Each servo needs a type label on its long side. The wall is smooth polycarbonate, 11.9 mm high between two joints, with about 20 mm of flat length between the rounded corners. The case is 11.8 mm wide and sits in a 12 mm pocket, so whatever goes on this face may stand out by 0.15 mm at most and mustn't lift when it rubs. It should stay off the joints, because the case is opened for repair. It meets greasy fingers, dust and damp air. Leave room for a name and a type number that can be read without a glass. We use 50,000 a year.

The pocket decides the thickness: 0.1 mm of film is inside the 0.15 mm allowed. Polyester suits that, since it stays flat and tough when thin and doesn't mind grease or damp. Self-adhesive film is die-cut from the roll, which is quick and cheap for a plain shape.

I make it 12 × 8.2 mm. On an 11.9 mm wall that leaves 3.7 mm of height to share between the two joints, so the case opens without cutting the label, and there is room for two lines of readable type. The corners have a 0.5 mm radius, because a sharp corner is the first thing to catch and peel when the case rubs in its frame.

The part in build123d (millimetres):

```python
"""Side label."""

from build123d import *

FILM_T, LABEL_R = 0.1, 0.5
LABEL_L = 12
LABEL_H = 8.2
length = LABEL_L
height = LABEL_H

with BuildPart() as label:
    with BuildSketch():
        RectangleRounded(length, height, LABEL_R)
    extrude(amount=FILM_T)

result = label.part
```
